- Lies between the soldered joints of a motor's wiring board and the bare or painted metal floor of its end cap, so that a stray solder tip cannot short 24 V to the body.
- The floor is a flat ring, from 6.45 to 15.7 mm from the centre; beyond these radii it curves up into the hub and the outer wall.
- Two screw bosses, centred 13.5 mm out on opposite sides, stand on the floor. They are 4.3 mm wide there and run into the outer wall.
- Joints are centred 10.8 to 14.4 mm from the centre and end 0.7 mm above the floor, and at least 0.4 mm of air must remain.
- The floor stays under 120 °C. Nothing may work loose in the motor.
- Quantity: 100,000 a year.

With 0.7 mm between floor and solder, and 0.4 mm to be kept as air, the insulation can be 0.3 mm thick at most. A self-adhesive PET film of 0.2 mm stands 24 V many times over and leaves 0.5 mm of air. The adhesive keeps it on the floor; it must be an acrylic one rated for 130 °C, as common rubber ones soften well below 120 °C. PET serves to about 130 °C, so the 120 °C limit is close and must be held.

It is kiss-cut with a steel-rule die. Such a die holds a diameter to about ±0.25 mm, and the notches let the film lie 0.25 mm off centre, so an edge can stray by nearly 0.4 mm. The ring therefore runs from 14 mm to 30.5 mm in diameter, inside the flat of the floor by 0.55 mm at the hub and 0.45 mm at the outer wall, and still covers every joint. A ring from 13 mm to 31 mm would have only 0.05 mm and 0.2 mm there, and an edge could ride up on the curves and peel. Two round-ended notches, 4.8 mm wide and open to the outside, clear the bosses by about 0.25 mm a side. They also show the assembler which way round it goes.

The model, in build123d:

```python
"""Insulating film."""

from build123d import *

SCREW_PITCH = 27
BOARD_NOTCH = 4.8
FILM_D, FILM_BORE, FILM_T = 30.5, 14, 0.2  # both edges stay on the flat of the floor


def notched_ring(outside):
    """A ring round the rear hub, notched for the screw bosses."""
    with BuildSketch(mode=Mode.PRIVATE) as outline:
        Circle(outside / 2)
        Circle(FILM_BORE / 2, mode=Mode.SUBTRACT)
        with PolarLocations(SCREW_PITCH / 2 + BOARD_NOTCH / 2, 2):
            SlotCenterToCenter(BOARD_NOTCH, BOARD_NOTCH, mode=Mode.SUBTRACT)
    return outline.sketch


with BuildPart() as film:
    extrude(notched_ring(FILM_D), FILM_T)

result = film.part
```
